A toy robot has a curved handle at each side for a baby's hand. Each is two pieces meeting at z = 0. Design the right handle's front piece; turned over, it is also the left one's rear piece.

Datum: belly centre, x right, y up, z forward.

- Body sockets: mouths at (67.3, 44.7) and (78.6, −43.8), facing outward 8° and 5° above x. Bore 9.9 mm, 11.8 mm deep. A 5.4 mm boss along z stands 17 mm in, with 5.2 mm between the shells there.
- Grip: bore 10 mm, on a 186 mm arc about (−84.4, −10.5), from y = −17.6 to 22.4. A 2.6 mm peg at (101.2, 1.4) points inward and ends at z = 3.
- Rear piece: its joint face has a recess 7.8 mm wide and 0.6 mm deep along the centreline, running 9.6 mm into each socket.

The handle takes 90 N at the grip, outward or fore and aft. 200,000 a year.

The sockets and grip leave room for a 9.6 mm rod. Solid, it would cool slowly and sink, so this is half a tube with a 5.6 mm bore and 2 mm wall. It is injection-moulded ABS and opens on the joint plane without slides. Bends of 28 and 25 mm radius join the grip's arc to the sockets.

For 90 N fore or aft, the upper end carries 45 N × 34 mm. Over the closed tube's 77 mm³ that is 20 MPa of bending. Twist of up to 45 N × 43 mm adds 13 MPa of shear over 154 mm³. Together that is 30 MPa, and ABS yields at about 40 MPa.

Two tongues, 1 mm wide and 0.6 mm high, fit inside the rear piece's recess and locate it. Each carries a ridge 0.5 mm wide and 0.4 mm high that melts in ultrasonic welding.

Past each closed end, a flat eye 11 mm across and 2.5 mm thick fits round the boss with a 5.7 mm hole, so an outward pull goes into the boss. The grip's peg enters a blind hole with 0.3 mm left under its tip.

The part in CadQuery (millimetres):

```python
"""Handle half with ridge. The front half of the right handle, with the weld's tongues and ridges; its mirror image has the rebate. Turned over, each is the rear half of the other side. The origin is the grip's middle, at (101.2, 1.4) from the belly's centre."""

import math
import cadquery as cq

WALL = 2
RIB = 1.2
DRAFT = 1
FINE = 0.6
GAP, PLAY = 0.3, 0.15  # under the peg's tip; round the boss, and half of it round the peg
RIDGE_W, RIDGE_H = 0.5, 0.4  # the energy director
TONGUE_W, TONGUE_H, FLASH_GAP = 1, 0.6, 0.1  # the tongue that carries it and locates the piece; the room beside it takes the melt
BOSS_D = 5.4
HANDLE_AT, HANDLE_HEADING, HANDLE_BENDS = (67.3, 44.7), 8, [(28, 88), (186, 13), (25, 82)]  # radius and angle
ROD_D = 9.6
ROD_BORE = 5.6
ROD_IN = 11.5
EYE_IN = 17
EYE_D = 11
EYE_T = 5
GRIP_AT = (101.2, 1.4)
GRIP_PEG_D = 2.6
GRIP_PEG_Z = 3


def tan(degrees):
    return math.tan(math.radians(degrees))


def polar(r, degrees, about=(0, 0)):
    return (about[0] + r * math.cos(math.radians(degrees)), about[1] + r * math.sin(math.radians(degrees)))


def ridge(x, base=0):
    """The section of an energy director that hangs under a weld face, so far below the parting."""
    return [(x - RIDGE_W / 2, -base), (x, -base - RIDGE_H), (x + RIDGE_W / 2, -base)]


def tongue(x):
    """The section of a weld tongue with its energy director."""
    a, b = x - TONGUE_W / 2, x + TONGUE_W / 2
    lean = TONGUE_H * tan(3 * DRAFT)
    return [(a, 0), (a + lean, -TONGUE_H), *ridge(x, TONGUE_H), (b - lean, -TONGUE_H), (b, 0)]


# The middle line of the right handle, from the upper socket to the lower one, about the grip's middle
start = (HANDLE_AT[0] - GRIP_AT[0], HANDLE_AT[1] - GRIP_AT[1])
point, heading = start, HANDLE_HEADING
arcs = []
for radius, angle in HANDLE_BENDS:
    centre = polar(radius, heading - 90, point)
    via = polar(radius, heading + 90 - angle / 2, centre)
    point = polar(radius, heading + 90 - angle, centre)
    arcs.append((via, point))
    heading -= angle
end, end_heading = point, heading

# The two sockets; Y points out of each
sockets = [
    cq.Location((x, y, 0), (0, 0, 1), out - 90)
    for (x, y), out in [(start, HANDLE_HEADING), (end, end_heading + 180)]
]


def handle_path(into):
    """The middle line, and so far into both sockets."""
    path = cq.Workplane("XY").moveTo(*polar(-into, HANDLE_HEADING, start)).lineTo(*start)
    for via, to in arcs:
        path = path.threePointArc(via, to)
    return path.lineTo(*polar(into, end_heading, end)).wire().val()


def across_handle(into):
    """The workplane at the start of the path. Its X lies across the rod, its Y points to the front."""
    x, y = polar(-into, HANDLE_HEADING, start)
    return cq.Workplane(
        cq.Plane(
            origin=(x, y, 0),
            xDir=(*polar(1, HANDLE_HEADING + 90), 0),
            normal=(*polar(1, HANDLE_HEADING), 0),
        )
    )


def rod(d, into):
    return (
        across_handle(into)
        .transformed(rotate=(0, 0, -90))
        .circle(d / 2)
        .sweep(handle_path(into), transition="transformed")
    )


bore, shut = ROD_BORE / 2, ROD_IN - WALL

eye = (
    cq.Workplane("XY", origin=(0, -EYE_IN, 0))
    .circle(EYE_D / 2)
    .extrude(EYE_T / 2)
    .union(
        cq.Workplane("XY", origin=(0, -EYE_IN, 0))
        .box(ROD_D - 1.4, EYE_IN - ROD_IN + 0.5, EYE_T / 2, centered=(True, False, False))
    )
    .cut(cq.Workplane("XY", origin=(0, -EYE_IN, 0)).circle(BOSS_D / 2 + PLAY).extrude(EYE_T / 2))
)
eye_ridge = (
    cq.Workplane("XZ", origin=(0, -EYE_IN, 0))
    .polyline(ridge((EYE_D + BOSS_D) / 4))
    .close()
    .revolve(360, (0, 0, 0), (0, 1, 0))
)

# the floor of the peg's hole
floor_z, floor_w = GRIP_PEG_Z - GAP - RIB, GRIP_PEG_D / 2 + RIB
top_w = floor_w + (ROD_D - floor_z) * tan(DRAFT)
peg_floor = (
    cq.Workplane("YZ")
    .polyline([(-floor_w, floor_z), (floor_w, floor_z), (top_w, ROD_D), (-top_w, ROD_D)])
    .close()
    .extrude(ROD_D / 2, both=True)
)
# The hollow of a handle half, whose ends are shut inside the sockets
hollow = rod(ROD_BORE, shut).cut(peg_floor)

peg_r, peg_z = (GRIP_PEG_D + PLAY) / 2, GRIP_PEG_Z - GAP
peg_hole = cq.Workplane(
    obj=cq.Solid.makeCone(
        peg_r,
        peg_r + (ROD_D - peg_z) * tan(FINE),
        ROD_D - peg_z,
        cq.Vector(0, 0, peg_z),
        cq.Vector(0, 0, 1),
    )
)

handle = rod(ROD_D, ROD_IN).intersect(
    cq.Workplane("XY").box(300, 300, ROD_D, centered=(True, True, False))
)
for place in sockets:
    handle = handle.union(cq.Workplane(obj=eye.val().moved(place)))
handle = handle.cut(hollow).cut(peg_hole)

for x in (-bore - TONGUE_W / 2 - 0.02, bore + TONGUE_W / 2 + 0.02):
    handle = handle.union(
        across_handle(shut - FLASH_GAP)
        .polyline(tongue(x))
        .close()
        .sweep(handle_path(shut - FLASH_GAP), transition="transformed")
    )
for place in sockets:
    handle = handle.union(cq.Workplane(obj=eye_ridge.val().moved(place)))

result = handle
```
